Design the piece that couples a gear unit's output to the next link of a robot arm. It passes on 24 N m all day and 54 N m at peak. z = 0 is the gear's output face, positive toward the link.

- Gear: output ring Ø54 with a recess Ø30, 2 mm deep, and eight M3 threads on Ø42, the first at 0°, 8 mm deep.
- Link: face Ø86 at z = 7, pilot bore Ø62, at least 9.3 mm deep. Eight M3 threads on Ø74, the first at 22.5°, and a Ø3 dowel at 90° on the same circle.
- The link's M3 × 14 hexagon screws have their heads on the gear's side and are turned by a spanner from outside. The fixed housing begins at z = -3.
- A cable tube, Ø18.06 with a Ø21 collar on the link's side, is pressed in on the axis.

We build 4,500 a year.

Everything that has to run true is round and on one axis, so I turn the part from 6061-T6 and drill it.

On the gear's side a spigot Ø29.96, 1.5 mm long, centres it in the recess. A 6 mm web takes eight M3 screws from the link's side, their heads sunk in a Ø54 bore. At peak each would carry 54 / (8 × 0.021) = 320 N if friction gave nothing.

Toward the link a pilot of Ø61.96 stands 9 mm proud. Its first millimetre tapers, so it finds the bore before the screws touch. The rim is 5 mm thick and lies at z = 2 to 7. That leaves a 5 mm slot to the housing for screw heads and spanner. The dowel's hole is Ø3.1, since the dowel only sets the angle and the pilot centres.

The Ø18 seat holds the tube with 0.06 mm of interference.

The part in FreeCAD (millimetres):

```python
"""Small output flange. Here the gear's output face lies at z = -51, and the link is toward -z."""

from math import cos, radians, sin

import FreeCAD as App
import Part
from FreeCAD import Vector


class Small:
    neck = 86
    face = -58
    rim = 5
    bolt, bolt_circle, pilot = 3, 74, 62
    pilot_height = 9
    web, hub_face, hub, hub_screw, hub_circle = 6, -51, 54, 3, 42
    input_d = 25
    tube_bearing = (17, 23, 4)  # 6703


BOLTS = 8
HUB_SCREWS = 8
PILOT_NOSE = 1
DOWEL = 3
LEAD_IN = 0.5
SLIP = 0.04
RIM_BREAK = 0.3
CLEAR = {2: 2.4, 2.5: 2.9, 3: 3.4, 4: 4.5, 5: 5.5, 6: 6.6, 8: 9, 10: 11}


def polar(r, angle):
    return r * cos(radians(angle)), r * sin(radians(angle))


def circle_of(d, count, start=0):
    return [polar(d / 2, start + k * 360 / count) for k in range(count)]


def turn(profile):
    """Revolves an outline of (diameter, z) about z."""
    points = [Vector(d / 2, 0, z) for d, z in profile]
    outline = Part.Face(Part.makePolygon(points + points[:1]))
    return outline.revolve(Vector(0, 0, 0), Vector(0, 0, 1), 360)


def holes(shape, top, spots, d, depth):
    """Holes down from the height given."""
    return shape.cut([Part.makeCylinder(d / 2, depth, Vector(x, y, top - depth)) for x, y in spots])


def bolt_spots(s):
    return circle_of(s.bolt_circle, BOLTS, 180 / BOLTS)


def broken_rim(d, z, toward):
    """The chamfer from a flange's face to its rim."""
    return [(d - 2 * RIM_BREAK, z), (d, z + toward * RIM_BREAK)]


def pilot_side(s, face):
    """The male side of an interface: a tapered nose leads to the land that fits."""
    land, tip = s.pilot - SLIP, face - s.pilot_height
    return [(land - 2 * LEAD_IN, tip), (land, tip + PILOT_NOSE), (land, face), *broken_rim(s.neck, face, 1)]


def flange_inner_side(s):
    spigot, top = s.input_d + 5 - SLIP, s.hub_face + 1.5
    hub = [(s.hub, s.hub_face), (s.hub, s.face + s.rim)]
    return [(spigot - 2 * LEAD_IN, top), (spigot, top - LEAD_IN), (spigot, s.hub_face), *hub, *broken_rim(s.neck, s.face + s.rim, -1)]


def flange_bore(s):
    web, seat = s.hub_face - s.web, s.tube_bearing[0] + 1
    return [(s.pilot - 8, s.face - s.pilot_height), (s.pilot - 8, web), (seat + 2 * LEAD_IN, web), (seat, web + LEAD_IN), (seat, s.hub_face + 1.5)]


s = Small

part = turn(pilot_side(s, s.face) + flange_inner_side(s)[::-1] + flange_bore(s)[::-1])
part = holes(part, s.hub_face, bolt_spots(s), CLEAR[s.bolt], s.hub_face - s.face)
part = holes(part, s.hub_face, circle_of(s.hub_circle, HUB_SCREWS), CLEAR[s.hub_screw], s.web)
part = holes(part, s.hub_face, [(0, s.bolt_circle / 2)], DOWEL + 0.1, s.hub_face - s.face)

result = part
Part.show(result)
```
